- What it is: the front half of a toy car's driver, cemented to a back half in the factory.
- Datum: the flat seam between the halves, at seat height on the centre line. y runs up and z forward.
- Back half at the seam: chest an ellipse 25 mm wide and 23 mm high about y = 17; hips 20.4 mm wide; arms 7.4 mm across at x = ±9.3, y = 15.8. Two pins of 2 mm stand out by 2 mm at y = 6 and 21.
- Head: a neck 5.6 mm across and 4 mm long drops in from above at z = 4.3. The shoulders end at y = 28.5.
- Steering wheel: 28 mm across, its top leaning forward by 15°. Its lowest edge is at y = 4.7, z = 17. The legs go under it and the hands stay behind it.
- Sunlight, 5 to 60 °C, rough play.
- 10,000 a year.

The figure is split at its widest section so that each half leaves its mould straight. This half is a shell with 1.4 mm walls, moulded in ASA for the sunlight. Arms and legs point forward, along the mould's opening, with 1.5° of draft.

Apart from the legs, the outline at the seam repeats the back half's. In front the chest is 11 mm deep. The arms reach 15 mm, which keeps the hands behind the steering wheel. The legs are 26 mm long and 6.2 mm across at the seam. They are set at x = ±7.4 mm, where the round rim has already risen above them.

Two tapered sockets, about 2.15 mm across at the seam, take the back half's pins and line up the halves while the cement sets.

The neck's hole is 5.66 mm across and lies wholly in this half, 1.5 mm in front of the seam, so the head is held by an unbroken ring. It runs across the mould's opening and needs one slide.

The model, in CadQuery:

```python
"""Driver front."""

from math import radians, tan
import cadquery as cq

DRIVER_X, DRIVER_WALL, DRIVER_DRAFT = 61.5, 1.4, 1.5
CHEST_Y, CHEST_W, CHEST_H, CHEST_FRONT = 17, 25, 23, 11
HIPS_W, HIPS_FRONT = 20.4, 8.4
ARM = (9.3, 15.8, 7.4, 15)  # x, y, diameter, front
DRIVER_LEG = (7.4, 3.15, 6.2, 26)
DRIVER_PINS, DRIVER_PIN_D = [(0, 6), (0, 21)], 2
HEAD_X = 57.2
NECK_D, NECK_L = 5.6, 4
SHOULDER = CHEST_Y + CHEST_H / 2


def peg(spot, tip_d, z_tip, z_root, taper=0.5):
    """Round peg or core pin along z that thickens from tip to root."""
    root_d, low = tip_d + 2 * abs(z_root - z_tip) * tan(radians(taper)), min(z_tip, z_root)
    bottom_d, top_d = (tip_d, root_d) if z_tip < z_root else (root_d, tip_d)
    cone = cq.Solid.makeCone(bottom_d / 2, top_d / 2, abs(z_root - z_tip), cq.Vector(*spot, low), cq.Vector(0, 0, 1))
    return cq.Workplane(obj=cone)


def driver_form(wall=0.0):
    """The figure in front of his seam; with wall, the room inside."""
    slope = tan(radians(DRIVER_DRAFT))
    # a ball cut off below the seam, its pole at the front of the chest
    ball = cq.Workplane("XY").sphere(1, angle1=-30, angle2=90).rotate((0, 0, 0), (0, 0, 1), 45)
    stretch = cq.Matrix(
        [
            [CHEST_W / 2 - wall, 0, 0, 0],
            [0, CHEST_H / 2 - wall, 0, CHEST_Y],
            [0, 0, CHEST_FRONT - wall, 0],
        ]
    )
    chest = cq.Workplane(obj=ball.val().transformGeometry(stretch))
    hips = (
        cq.Workplane("XZ", origin=(0, CHEST_Y, 0))
        .ellipse(HIPS_W / 2 - wall, HIPS_FRONT - wall)
        .extrude(CHEST_Y + 1)
    )
    # in front of the seam and above the drafted seat
    room = (
        cq.Workplane("YZ")
        .polyline([(wall, 0), (2 * CHEST_Y, 0), (2 * CHEST_Y, CHEST_W), (wall + CHEST_W * slope, CHEST_W)])
        .close()
        .extrude(CHEST_W, both=True)
    )
    form = hips.intersect(room).union(chest.intersect(room))
    for x, y, d, front in (ARM, DRIVER_LEG):
        length = front - wall
        tip_d = d - 2 * wall - 2 * length * slope
        left = peg((-x, y), tip_d, length, 0, DRIVER_DRAFT)
        # only the limb on +x has a rounded tip
        right = peg((x, y), tip_d, length, 0, DRIVER_DRAFT).faces(">Z").edges().fillet(0.85 * tip_d / 2)
        form = form.union(left).union(right)
    return form


def neck_hole():
    return cq.Workplane(
        cq.Plane(origin=(0, SHOULDER - NECK_L - 1, DRIVER_X - HEAD_X), xDir=(1, 0, 0), normal=(0, 1, 0))
    ).circle(NECK_D / 2 + 0.03).extrude(2 * NECK_L)


front = driver_form().cut(driver_form(DRIVER_WALL)).cut(neck_hole())
for pin, depth in zip(DRIVER_PINS, (HIPS_FRONT, CHEST_FRONT - 0.9)):
    front = front.union(peg(pin, DRIVER_PIN_D + 2, 0, depth - 0.9, 1))
    front = front.cut(peg(pin, DRIVER_PIN_D + 0.02, depth - DRIVER_WALL - 0.2, 0))

result = front
```
